The shaft turns a bought worm that drives a robot's screw lift; 160 a year. Distances run from the motor's mounting face into the housing.

- Motor shaft: 8 mm across, 20.6 mm long, with a 3 × 3 mm key from 3 to 17 mm. 0.6 N m at 3,000 rpm.
- Near bearing: 15 × 24 × 5 mm, from 1.7 to 6.7 mm.
- Worm: 8 mm bore, from 36 to 62 mm, then an 11 mm hub to 72 mm with a 3 mm cross hole at 67 mm. Pitch diameter 19 mm.
- Far bearing: 8 × 24 × 8 mm, from 72 to 80 mm.
- The housing ends at 89 mm, with a 21 mm opening there.
- The worm gear gives up to 350 N along the shaft, either way, and 130 N across it.
- With the power off, a fitter must be able to turn the shaft through that opening with a 4 mm hexagon key.

There is no length for a coupling, so the shaft's near end is a sleeve over the motor shaft. Its bore is 8 mm wide and 20.9 mm deep, with a 3 mm keyway. The near bearing sits right on this sleeve. At 15 mm outside, about 2 mm of wall is left over the keyway.

The keyway ends at 18.7 mm, and the bore beyond it is only 8 mm wide, so a slotting tool would run against solid steel there. A 4 mm hole from outside into the bore, in line with the keyway and 20 mm from the motor's face, lets the tool run out. It is drilled before the keyway is cut, and leaves the tool at least 2.6 mm beyond the keyway's end, over its whole width.

Behind that bearing the shaft is 17 mm thick up to 36 mm, which makes a shoulder for the worm. From there it runs at 8 mm through worm and far bearing. A 3 mm pin through the worm's hub passes on the torque. Thrust goes to the shoulder one way, and straight to the far bearing the other.

The gear's forces bend the thin part with about 4.3 N m between the bearings. On 50 mm³ that is 85 MPa, well within C45.

The far end stops at 88 mm, just inside the housing. It has a broached 4 mm hexagon socket, 5 mm deep, over a relief hole, for winding the lift by hand. All outside diameters are turned.

The part in FreeCAD (millimetres):

```python
"""Worm shaft. z = 0 is the motor's face, and the shaft runs from it into the housing toward -z. A key in the hexagon socket at its far end winds the lift by hand."""

import math
import FreeCAD as App
import Part
from FreeCAD import Vector

JACK_X = 40
JACK_WALL = (41, 49)
WORM, WORM_HUB = (19, 26), (11, 10)  # pitch diameter and length; the worm is 22.5 over its teeth, the wheel 48
WORM_BEARINGS = [(15, 24, 5), (8, 24, 8)]
JACK_PILOT = (38.1, 1.6)
JACK_SHAFT = (8, 20.6)


def ring(pcd, count, start=0):
    return [(pcd / 2 * math.cos(a := math.radians(start + 360 * k / count)), pcd / 2 * math.sin(a)) for k in range(count)]


def hexagon(flats, z):
    corners = [Vector(x, y, z) for x, y in ring(flats / math.cos(math.pi / 6), 6)]
    return Part.Face(Part.makePolygon(corners + corners[:1]))


def chamfered(points):
    """(r, z) corners, with those given as (r, z, chamfer) cut off."""
    out = []
    for k, p in enumerate(points):
        for q in (points[k - 1], points[(k + 1) % len(points)]) if len(p) > 2 else ():
            f = p[2] / math.dist(p[:2], q[:2])
            out.append((p[0] + (q[0] - p[0]) * f, p[1] + (q[1] - p[1]) * f))
        out += [p] * (len(p) == 2)
    return out


def turned(points):
    """Revolves an (r, z) outline about z."""
    corners = [Vector(r, 0, z) for r, z in chamfered(points)]
    return Part.Face(Part.makePolygon(corners + corners[:1])).revolve(Vector(0, 0, 0), Vector(0, 0, 1), 360)


PILOT_DEPTH = JACK_PILOT[1] + 0.1
WORM_S = JACK_WALL[1] - WORM[1] / 2  # from the motor's face
FAR_BEARING_S, JACK_L = WORM_S + WORM[1] + WORM_HUB[1], JACK_WALL[1] + JACK_X
WORM_JOURNALS, WORM_SHOULDER_D, WORM_SHAFT_END = [bore + 0.005 for bore, _, _ in WORM_BEARINGS], 17, JACK_L - 1
WORM_SHAFT = [(0, -WORM_SHAFT_END), (WORM_JOURNALS[1] / 2, -WORM_SHAFT_END, 0.5), (WORM_JOURNALS[1] / 2, -WORM_S), (WORM_SHOULDER_D / 2, -WORM_S, 0.5),
              (WORM_SHOULDER_D / 2, -PILOT_DEPTH - WORM_BEARINGS[0][2], 0.3), (WORM_JOURNALS[0] / 2, -PILOT_DEPTH - WORM_BEARINGS[0][2]), (WORM_JOURNALS[0] / 2, -PILOT_DEPTH, 0.4),
              (JACK_SHAFT[0] / 2, -PILOT_DEPTH, 0.4), (JACK_SHAFT[0] / 2, -JACK_SHAFT[1] - 2), (0, -JACK_SHAFT[1] - 2)]
WORM_KEYWAY, WINDER, WORM_PIN = (3, 5.4, 17), (4, 5), (3, 10)  # width, radius and depth; hexagon socket; cross pin
RUNOUT_D, RUNOUT_S = 4, 20  # the slotting tool runs out into this hole, at the keyway's end

shaft = turned(WORM_SHAFT)
shaft = shaft.cut(Part.makeBox(WORM_KEYWAY[1], WORM_KEYWAY[0], WORM_KEYWAY[2], Vector(0, -WORM_KEYWAY[0] / 2, -PILOT_DEPTH - WORM_KEYWAY[2])))
shaft = shaft.cut(hexagon(WINDER[0], -WORM_SHAFT_END).extrude(Vector(0, 0, WINDER[1])))
shaft = shaft.cut(Part.makeCylinder(WINDER[0] / 2, WINDER[1] + 3 + 0.5, Vector(0, 0, -WORM_SHAFT_END - 0.5)))
shaft = shaft.cut(Part.makeCylinder(WORM_PIN[0] / 2, WORM_HUB[0], Vector(-WORM_HUB[0] / 2, 0, WORM_HUB[1] / 2 - FAR_BEARING_S), Vector(1, 0, 0)))
shaft = shaft.cut(Part.makeCylinder(RUNOUT_D / 2, WORM_SHOULDER_D / 2 + 0.5, Vector(0, 0, -RUNOUT_S), Vector(1, 0, 0)))  # through one wall only

result = shaft.removeSplitter()
Part.show(result)
```
